This part closes the front of a rover's body and ties its frame together. Heights are from the ground, y from the centreline. The cover's hoop is welded round it: crown inside at 1,131 mm, shoulders of 123 mm radius, 919 mm wide at 646. M8 screws go into two frame bars at y = ±312, height 1,034, and a cross beam at ±302, height 629. Two 30 × 60 mm rails pass through at y = ±120, from 465 up. Three 60 × 30 mm bars end on it at 510, y = 0 and ±68, each held by two M8 screws 30 mm apart. Two 30 mm square rails run past its sides, centred at y = ±460, height 629, and a lid lies under it, its top at 465. A robot arm's foot, centred at y = 270, height 764, is clamped through it to a 15 mm plate that takes the load; it has four M10 screws on 88 × 80 mm, turned 36°, two 8 mm dowels 116 mm apart and a 50 mm lead hole. A shroud round that foot is held by three M4 screws, at y = 196, 187 and 268, heights 818, 739 and 851. Two lamps sit at y = ±256, height 985, each on four M4 screws, 56 mm apart across and 40 mm in height. A grommet for leads needs a 22 mm hole at y = 256, height 1,030. The front tyres start at y = 330 and rise to 592 at their crowns. Two a year.

Because the plate behind takes the arm's moment, the wall is only squeezed under the arm's foot. That allows a single flat sheet of 5 mm 5052-H32, an alloy that welds well to the hoop.

The top edge follows the hoop's inside all the way, so the two can be stitch-welded without filling gaps. The lower edge steps up from 465 mm near the middle to about 600 mm over the tyres' crowns. Two notches, 31 mm wide and open at the bottom, let the wall drop over the rails, with 0.5 mm of play on each side.

Frame, bars and arm use plain clearance holes. Small fittings such as lamps get M4 threads in the sheet itself, which 5 mm allows, so nothing has to be held from behind. Everything is laser-cut in one go. The router breaks the edges, the threads follow, and powder coating comes after welding, with the M4 threads plugged and both faces masked where the arm's foot and its plate squeeze the wall.

The model, in build123d:

```python
"""Front wall, seen from inside the body: x is the rover's y, positive to its right, and y is the height from the ground; z = 0 is the outer face.
Only the arm's frame is in the rover's own axes, x to the rear and z up. The wedge is the arm's foot."""

from collections import namedtuple
from math import copysign, cos, radians, sin, tan
from build123d import *

PITCH = {2.5: 0.45, 3: 0.5, 4: 0.7, 5: 0.8, 6: 1.0, 8: 1.25, 10: 1.5, 12: 1.75, 16: 2.0}  # ISO 261 coarse
TAP_DRILL = {2.5: 2.05, 3: 2.5, 4: 3.3, 5: 4.2, 6: 5.0, 8: 6.8, 10: 8.5, 12: 10.2, 16: 14.0}
CLEARANCE = {2.5: 2.9, 3: 3.4, 4: 4.5, 5: 5.5, 6: 6.6, 8: 9.0, 10: 11.0, 12: 13.0}  # ISO 273 medium, but fine for M12
X = Vector(1, 0, 0)
Z = Vector(0, 0, 1)
SIDES = (-1, 1)
TUB_TOP = 461
LID_T = 4
CELL, BIG_CELL = 30, 40  # slotted profiles, slot 8
DECK_Y = 120
DECK_Z = TUB_TOP + LID_T
FRONT_X = -500
FRONT_T = 5
BEAM_Z = 629
LONGERON_Y = 312
LONGERON_Z = 1034
WALL_BOLT_Y = 302
ROOF_PLATE_T = 12
SPINE_Z = LONGERON_Z + CELL + BIG_CELL
ROOF_Z = SPINE_Z + CELL / 2 + ROOF_PLATE_T
HOOP_T = 2
HEM_Z = 646
ARCH_TOP = ROOF_Z + HOOP_T
ARCH_HALF = (105, (1200, 10), 4, (125, 66), 4, (900, 9))  # from the crown out: flats, and (radius, angle) of its curves
WALL_FOOT = ((152, DECK_Z), (222, 530), (282, 586, 60), (444, 602))
LAMP_Y, LAMP_Z, LAMP_SCREW, AERIAL_WAY, AERIAL_HOLE = 256, 985, (28, 20), (256, 1030), 22
FRONT_ARM_AT = Vector(FRONT_X - FRONT_T, 270, 764)
WEDGE_L = 62
WEDGE_ANGLE = 22
WEDGE_CLOCK = 36
WEDGE_SCREWS = ((44, 40), (44, -40), (-44, 40), (-44, -40))
WEDGE_DOWELS = ((0, 58), (0, -58))
SHROUD_SCREW_R = 84.5
SHROUD_SCREWS = (-55, 0, 55)
Bore = namedtuple("Bore", "at along d depth tap tap_depth sink reamed", defaults=(0, 0, 0, False))


def plain(at, along, d, depth, sink=0):
    return Bore(Vector(at), Vector(along), d, depth, sink=sink)


def tapped(at, along, m, depth):
    """A thread of that depth; the drill runs three pitches on."""
    return Bore(Vector(at), Vector(along), TAP_DRILL[m], depth + 3 * PITCH[m], m, depth)


def drill(bores):
    """Cuts the holes into the part that is being built. Threads stand at their major diameter."""
    tools = []
    for b in bores:
        mouth = (b.tap or b.d) / 2
        wall = [(b.sink / 2, -0.01), (b.sink / 2, 0), (mouth, b.sink / 2 - mouth)] if b.sink else [(mouth, -0.01)]
        if b.tap:
            wall += [(mouth, b.tap_depth), (b.d / 2, b.tap_depth)]
        profile = [(0, -0.01), *wall, (b.d / 2, b.depth), (0, b.depth + 0.3 * b.d)]
        tools.append(Plane(b.at, z_dir=b.along) * Solid.revolve(half_section(profile), 360, Axis.Z))
    add(tools, mode=Mode.SUBTRACT)


def chamfered(points):
    """A polygon in which a third number chamfers that corner."""
    out = []
    for k, p in enumerate(points):
        here = Vector(*p[:2])
        near = [here + (Vector(*q[:2]) - here).normalized() * p[2] for q in (points[k - 1], points[(k + 1) % len(points)])] if len(p) > 2 else [here]
        out += [(round(v.X, 4), round(v.Y, 4)) for v in near]
    return out


def half_section(points):
    """The (radius, z) outline of a round piece, ready to revolve about z."""
    return Face(Wire.make_polygon([(r, 0, z) for r, z in chamfered(points)]))


def outline(points, plane=Plane.XY):
    """A flat face through points; a third number rounds that corner."""
    edges, ends = [], []
    for k, p in enumerate(points):
        here = Vector(*p[:2])
        if len(p) < 3:
            ends.append((here, here))
            continue
        a, b = ((Vector(*q[:2]) - here).normalized() for q in (points[k - 1], points[(k + 1) % len(points)]))
        half = radians(a.get_angle(b)) / 2
        ends.append((here + a * (p[2] / tan(half)), here + b * (p[2] / tan(half))))
        edges.append(Edge.make_three_point_arc(ends[-1][0], here + (a + b).normalized() * (p[2] / sin(half) - p[2]), ends[-1][1]))
    edges += [Edge.make_line(a[1], b[0]) for a, b in zip(ends, ends[1:] + ends[:1]) if (a[1] - b[0]).length > 1e-6]
    face = Face(Wire(edges))
    return plane * (face if face.normal_at().Z > 0 else -face)


Path = namedtuple("Path", "start heading moves")  # moves: the length of a flat, or (radius, angle) of a bend, positive to the left


def walk(path, offset=0.0):
    """Start, middle, end and last heading of each flat and bend, at an offset to the left."""
    here, heading, legs = path.start + polar(offset, path.heading + 90), path.heading, []
    for move in path.moves:
        if isinstance(move, tuple):
            r = copysign(move[0], move[1]) - offset
            middle, end = (here + polar(r, heading + 90) - polar(r, heading + 90 + move[1] * f) for f in (0.5, 1))
            heading += move[1]
        else:
            middle, end = None, here + polar(move, heading)
        legs.append((here, middle, end, heading))
        here = end
    return legs


def path_edges(path, offset):
    return [Edge.make_line(a, b) if middle is None else Edge.make_three_point_arc(a, middle, b) for a, middle, b, _ in walk(path, offset)]


def polar(r, angle, z=0.0):
    return Vector(r * cos(radians(angle)), r * sin(radians(angle)), z)


def make_plate(face, thickness, bores=(), windows=()):
    """A flat piece from z = 0 up."""
    with BuildPart() as part:
        extrude(face, thickness, Z)
        for window in windows:
            extrude(window, thickness, Z, mode=Mode.SUBTRACT)
        if bores:
            drill(bores)
    return part.part


def oblong(x0, x1, y0, y1, r=3):
    return outline([(x, y, r) if r else (x, y) for x, y in ((x0, y0), (x1, y0), (x1, y1), (x0, y1))])


def through(x, y, t, m=0, tap=0, d=0):
    """A hole down through a plate: clearance for m, tapped, or of diameter d."""
    return tapped((x, y, t), -Z, tap, t + 2 * PITCH[tap]) if tap else plain((x, y, t), -Z, d or CLEARANCE[m], t + 0.5)


def square(at, half):
    return [(at[0] + a * half[0], at[1] + b * half[1]) for a in SIDES for b in SIDES]


def arch_path():
    """The hoops' outer face, from the left hem over the roof to the right one."""
    half = [move if isinstance(move, (int, float)) else (move[0], -move[1]) for move in ARCH_HALF]
    end, heading = walk(Path(Vector(0, ARCH_TOP), 0, half))[-1][2:]
    skirt = (end.Y - HEM_Z) / -sin(radians(heading))
    hem = end + polar(skirt, heading)
    return Path(Vector(-hem.X, hem.Y), -heading, [skirt, *half[:0:-1], 2 * half[0], *half[1:], skirt])


def wall_face(foot):
    edges = path_edges(arch_path(), -HOOP_T)
    right = [tuple(edges[-1] @ 1)[:2], (foot[-1][0], HEM_Z), *foot[::-1]]
    points = right + [(-p[0], *p[1:]) for p in right[::-1]]
    lower = [e for e in outline(points).edges() if abs((e @ 0.5).X) > 1 or (e @ 0.5).Y < DECK_Z + 1]
    return Face(Wire(edges + lower))


def front_arm_frame():
    """The base of the front arm: z is its first axis, and x points to the thick side of its wedge."""
    aside, lean = Vector(0, cos(radians(WEDGE_CLOCK)), -sin(radians(WEDGE_CLOCK))), radians(WEDGE_ANGLE)
    way = aside * sin(lean) - X * cos(lean)
    return Plane(FRONT_ARM_AT + way * WEDGE_L, x_dir=-aside * cos(lean) - X * sin(lean), z_dir=way)


WEDGE_FOOT = Plane((0, 0, -WEDGE_L), x_dir=(cos(radians(WEDGE_ANGLE)), 0, -sin(radians(WEDGE_ANGLE))), z_dir=(sin(radians(WEDGE_ANGLE)), 0, cos(radians(WEDGE_ANGLE))))


def on_wall(u, v):
    """(y, z) of a point of the wedge's foot."""
    p = front_arm_frame().from_local_coords(WEDGE_FOOT.from_local_coords((u, v, 0)))
    return p.Y, p.Z


def shroud_screws():
    """(u, v) on the wedge's foot."""
    return [(p.X / cos(radians(WEDGE_ANGLE)), p.Y) for p in (polar(SHROUD_SCREW_R, a) for a in SHROUD_SCREWS)]


def arm_mount_bores(t):
    return [through(*on_wall(u, v), t, 10) for u, v in WEDGE_SCREWS] + [through(*on_wall(0, 0), t, d=50)]


LEDGE_BAR_Y, LEDGE_BAR_Z = (-68, 0, 68), DECK_Z + 1.5 * CELL


def front_wall_bores():
    bores = [through(s * y, z, FRONT_T, 8) for y, z in ((LONGERON_Y, LONGERON_Z), (WALL_BOLT_Y, BEAM_Z)) for s in SIDES]
    bores += [through(y + s * CELL / 2, LEDGE_BAR_Z, FRONT_T, 8) for y in LEDGE_BAR_Y for s in SIDES] + arm_mount_bores(FRONT_T) + [through(*on_wall(u, v), FRONT_T, 8) for u, v in WEDGE_DOWELS]
    bores += [through(*on_wall(u, v), FRONT_T, tap=4) for u, v in shroud_screws()]
    return bores + [through(*AERIAL_WAY, FRONT_T, d=AERIAL_HOLE)] + [through(y, z, FRONT_T, tap=4) for s in SIDES for y, z in square((s * LAMP_Y, LAMP_Z), LAMP_SCREW)]


notches = [oblong(s * DECK_Y - CELL / 2 - 0.5, s * DECK_Y + CELL / 2 + 0.5, DECK_Z - 1, DECK_Z + 2 * CELL + 0.5, 0) for s in SIDES]

result = make_plate(wall_face(WALL_FOOT), FRONT_T, front_wall_bores(), notches)
```
